Frame of a prosthetic hand's palm: it joins the wrist platform to the knuckle bar and holds the top of the thumb's swing axis. Millimetres from the middle of the wrist plate's underside; x to the thumb, y to the back, z to the fingers.

- Platform top z 7. M2.5 screws from below at x, y (±3.6, 13.4), (−3.25, −11.8); 2.5 dowels at (±8.1, 13.4).
- Knuckle bar's back face y 8, M2.5 threads at x, z (15.75, 64), (−4.75, 61), (−23.25, 57). Its two middle seats, 14 wide with a 7 slot at the back, span z 59.5 to 69.5 at x 4.5 and z 54.5 to 64.5 at x −14.
- Swing axis through (11.5, −6, 7), leaning 10° back. Its bush, 5.5 across, spans 46.5 to 50.1 along it.
- A thumb arm of 12.2 radius, 42 to 45 along the axis, stops after 95° with up to 430 N at each end. It starts pointing back, its flat side at x 16.8, and turns towards the little finger until its other side, which is radial, lies along −x from the axis.
- A drive fills y −0.2 to 10.2, up to z 24.5. From x −17.3 to 6.7 its top is a round motor, 10 across, centred on y 5, z 19.1.
- Circuit board's face y 14.5, M2 screws at x, z (0.5, 43), (−10.5, 19.5), (7.5, 19.5).
- The middle finger pulls 200 N along z at x 4.5, y −7.
- Palm cover: M2.5 screw along y at x −1.7, z 31, seat at y −10.5. Back cover: M2 screw along y at x 0, z 11, seat at y 16, and a standoff, 5 across flats, in place of the bar's middle screw.
- 200 yearly.

This frame places the knuckles and the thumb's bush, so it is milled from one block of 7075. The bush's bore and spot face are cut in a set-up tilted by 10°.

A 2.5 mm back plate carries the board and the knuckle bar. Alone, it would be bent by a finger's pull, which acts 19 mm in front of it. A 2.5 mm rib therefore arches over the drive, 1 mm clear, to a foot on the palm side. Front to back, the pull now falls between the feet: 162 N on the front one and 38 N on the back.

A flange 3.2 mm thick at the top holds the thumb's bush. Solid blocks beneath it, one on the rib and one on a strut, take the thumb's arm at each end of its swing.

Ears carry the bar's two screws and the standoff. Two posts back the bar up to the full height of its middle seats, so that a grip doesn't prise the screws. A window in the plate lets the cable plugs through.

The model, in CadQuery:

```python
"""Chassis. Back plate with a strut, a rib that arches over the swing drive, the flange for the thumb's top pivot over its two stops, and ears for the knuckle bar."""

import math
import cadquery as cq

FINGER_PITCH, INDEX_X = 18.5, 23
FINGER_X = [INDEX_X - k * FINGER_PITCH for k in range(4)]
SEAT_Z = (62, 64.5, 59.5, 54.5)  # digit screws
THUMB_FOOT, THUMB_TILT = (11.5, -6, 7), 10  # where the swing axis leaves the platform
PITCH = {1.6: 0.35, 2: 0.4, 2.5: 0.45, 3: 0.5, 4: 0.7, 5: 0.8}
CLEAR = {1.6: 1.8, 2: 2.2, 2.5: 2.7, 3: 3.2}
PRESS, RUN = 0.02, 0.03  # reamed holes, under and over their shafts
LEAD_IN, DOWEL_D = 0.3, 2.5
BLOCK_W = 14
TENON_W = 7
PLATFORM_TOP = 7
SEAT_H = 10
BAR_BACK = 8
BACK_Y, RIB_X = (11, 13.5), (-4.5, -2)  # chassis plate and rib
FLANGE_Z, FLANGE_FRONT = (53.8, 57), -2.7
BAR_SCREWS = [(FINGER_X[k] - FINGER_PITCH / 2 + aside, z) for k, (aside, z) in enumerate(((2, 64), (0, 61), (0, 57)))]  # the first stands clear of the top bush's spot face
EARS = [(-4, 3.7), (-4, 4), (-2.8, 5.2)]  # each ear's sides, from its screw
EAR_RISE, HEAD_ROOMS = 2.8, (5, 6.6, 5)  # an ear's top over its screw; the room round the screws' heads and the standoff
FOOT_SCREWS, FOOT_DOWELS = [(-3.6, 13.4), (3.6, 13.4), (-3.25, -11.8)], [(-8.1, 13.4), (8.1, 13.4)]
COVER_SCREW, COVER_BOSS_Y = (-1.7, 31), -10.5
FAIRING_SCREW, FOOT_BACK = (0, 11), 16
BOARD_Y = 14.5
BOARD_SCREWS = [(0.5, 43), (-10.5, 19.5), (7.5, 19.5)]
SWING_BUSH_D = 5.5
TOP_BUSH_Z = (46.5, 50.1)
TOP_SPOT_FACE_D = 8.5
SEAT_X = 5.3
STOP_BOSS = (15.5, 6.4, 51.6)  # x, y, z of the corner of the ledge under the flange
STOP_FRONT, STOP_FOOT, STOP_X = 10, (46.5, 48), 2  # the two solid stops: the front of the strut's, the foot of each, the end of the rib's
Y, Z = cq.Vector(0, 1, 0), cq.Vector(0, 0, 1)


def outline(points):
    """A sketch through corners (u, v) or (u, v, radius)."""
    sketch = cq.Sketch().face(cq.Wire.makePolygon([cq.Vector(*p[:2]) for p in points], close=True))
    for p in points:
        if len(p) > 2:
            sketch = sketch.vertices(cq.selectors.NearestToPointSelector((*p[:2], 0))).fillet(p[2]).reset()
    return sketch


def prism(axis, points, start, end):
    """Extrudes corners, drawn in (y, z), (x, z) or (x, y), along x, y or z."""
    plane, way = {"x": ("YZ", 1), "y": ("XZ", -1), "z": ("XY", 1)}[axis]
    return cq.Workplane(plane).workplane(offset=way * start).placeSketch(outline(points)).extrude(way * (end - start))


def corners(u0, u1, v0, v1, r):
    return [(u0, v0, r), (u1, v0, r), (u1, v1, r), (u0, v1, r)]


def block(x0, x1, y0, y1, z0, z1):
    return cq.Workplane(origin=(x0, y0, z0)).box(x1 - x0, y1 - y0, z1 - z0, centered=False)


def rod(at, way, d, length):
    return cq.Workplane(obj=cq.Solid.makeCylinder(d / 2, length, cq.Vector(at), way))


def tapped(at, way, d, depth):
    """A blind thread, with the tap drill's run-out under it."""
    return rod(at, way, d, depth).union(rod(at, way, d - PITCH[d], depth + 2 * PITCH[d]))


def doweled(at, depth):
    """A blind seat that slides on a dowel, with a lead-in at its mouth and the drill's run-out under it."""
    seat, drill = (DOWEL_D + RUN) / 2, (DOWEL_D - 0.1) / 2
    return (
        cq.Workplane("XZ", origin=at)
        .polyline([(0, 0), (seat + LEAD_IN, 0), (seat, LEAD_IN), (seat, depth), (drill, depth), (drill, depth + 0.6), (0, depth + 0.6)])
        .close()
        .revolve(360, (0, 0, 0), (0, 1, 0))
    )


def on_swing_axis(z):
    """A point of the swing axis and the axis's direction, in the hand frame."""
    way = cq.Vector(0, math.sin(math.radians(THUMB_TILT)), math.cos(math.radians(THUMB_TILT)))
    return cq.Vector(*THUMB_FOOT) + way * z, way


def rib_stop():
    """Corners (y, z) of the block on the rib on which the parked thumb stops. Its face lies in a plane of the swing axis, and behind it the arm passes under an arch."""
    low, roof, ledge, back = STOP_FOOT[1], FLANGE_Z[0] - 0.3, [v - 0.2 for v in STOP_BOSS[1:]], STOP_FRONT - 0.2
    face = [(THUMB_FOOT[1] + (z - THUMB_FOOT[2]) * math.tan(math.radians(THUMB_TILT)), z) for z in (low, roof)]
    return [(FLANGE_FRONT, FLANGE_Z[1]), (FLANGE_FRONT, low), face[0], (*face[1], 2), (ledge[0], roof, 2), tuple(ledge), (back, ledge[1], 2), (back, low), (BACK_Y[0], low), (BACK_Y[0], FLANGE_Z[1])]


foot, (under, top), shelf = PLATFORM_TOP, FLANGE_Z, SEAT_Z[2] - SEAT_H / 2
stop = THUMB_FOOT[0] + SEAT_X
cover_boss = (COVER_SCREW[0], COVER_BOSS_Y, COVER_SCREW[1])

chassis = (
    prism("y", [(-15, foot), (12, foot), (12, 18), (22.5, under), (22.5, top), (-24.5, top), (-24.5, 44), (-15, 18)], *BACK_Y)
    .union(block(STOP_BOSS[0], 21.7, STOP_BOSS[1], BACK_Y[0], STOP_BOSS[2], under))
    .union(block(STOP_BOSS[0], 20.3, STOP_FRONT, BACK_Y[0], STOP_FOOT[0], under))  # the opposed thumb stops on the strut
    .cut(prism("y", [(3.2, 30, 2), (11.5, 30, 2), (stop, STOP_FOOT[0] - 1, 2), (stop, STOP_BOSS[2], 1.6), (3.2, STOP_BOSS[2], 2)], 0, 20))
    .cut(prism("y", [(-6.5, 26.5, 2), (-6.5, 49, 2), (-20.5, 49, 2), (-20.5, 41, 2), (-16.5, 26.5, 2)], 0, 20))  # the plugs pass here
    .union(prism("y", [(-10, foot), (10, foot), (10, 14.6, 2), (-10, 14.6, 2)], BACK_Y[0] - 0.4, FOOT_BACK))
    .union(prism("z", [(RIB_X[0], FLANGE_FRONT), (22.5, FLANGE_FRONT, 1), (22.5, BACK_Y[1]), (RIB_X[0], BACK_Y[1])], under, top))
    .union(prism("x", rib_stop(), RIB_X[1], STOP_X))
    .union(prism("y", [(RIB_X[1], STOP_FOOT[1] - 6), (STOP_X, STOP_FOOT[1]), (RIB_X[1], STOP_FOOT[1])], STOP_FRONT - 0.2, BACK_Y[0]))  # its gusset
    .union(block(-24.5, RIB_X[0], FLANGE_FRONT, BACK_Y[1], shelf - 2.5, shelf))
    .union(prism("x", [(-14.3, foot), (-14.3, 15), (COVER_BOSS_Y, 28), (COVER_BOSS_Y, 34), (FLANGE_FRONT, under), (BACK_Y[0] + 1, under), (BACK_Y[0] + 1, 20), (BACK_Y[0], 20), (BACK_Y[0], 25.5, 3), (-4, 25.5, 3), (-9.2, 17, 3), (-9.2, foot)], *RIB_X))
    .cut(prism("x", corners(-3, 8.5, 35.5, 48, 3.3), -10, 0))
    .union(block(-6, -0.5, -14.3, -9.2, foot, 15))
    .union(rod(cover_boss, Y, 5.2, 6.5))
)

for k in (1, 2):  # posts back the middle and the ring seat up to their tops, so that a grip doesn't prise the bar's screws
    side, crown, ear = FINGER_X[k] - BLOCK_W / 2, SEAT_Z[k] + SEAT_H / 2, BAR_SCREWS[k][1] + EAR_RISE
    chassis = chassis.union(block(side, FINGER_X[k] - TENON_W / 2, BAR_BACK, BACK_Y[1], shelf, crown))
    chassis = chassis.union(prism("y", [(side - 2, shelf), (side + 1, shelf), (side + 1, crown), (side, crown), (side, ear, 1.65), (side - 2, ear)], BAR_BACK, BACK_Y[0]))

for (x, z), (a, b), room in zip(BAR_SCREWS, EARS, HEAD_ROOMS):
    chassis = (
        chassis.union(prism("y", [(x + a, shelf), (x + b, shelf), (x + b, z), (x + 1, z + EAR_RISE), (x - 1, z + EAR_RISE), (x + a, z)], BAR_BACK, BACK_Y[0]))
        .cut(rod((x, BAR_BACK, z), Y, CLEAR[2.5], 8))
        .cut(rod((x, BACK_Y[0], z), Y, room, 5))
    )

for x, z in BOARD_SCREWS:
    chassis = chassis.union(rod((x, BACK_Y[1], z), Y, 4.4, BOARD_Y - BACK_Y[1])).cut(rod((x, BACK_Y[0], z), Y, 2, 5))

for x, y in FOOT_SCREWS:
    chassis = chassis.cut(tapped((x, y, foot), Z, 2.5, 5.8))
for x, y in FOOT_DOWELS:
    chassis = chassis.cut(doweled((x, y, foot), 3.5))

chassis = (
    chassis.cut(rod(cover_boss, Y, 2.5 - PITCH[2.5], 7))
    .cut(rod(cover_boss, Y, 2.5, 5.5))
    .cut(rod((FAIRING_SCREW[0], FOOT_BACK, FAIRING_SCREW[1]), Y * -1, 2, 6))
    .cut(rod(*on_swing_axis(TOP_BUSH_Z[1]), TOP_SPOT_FACE_D, 15))
    .cut(rod(*on_swing_axis(TOP_BUSH_Z[0]), SWING_BUSH_D - PRESS, 5))
)

result = chassis
```
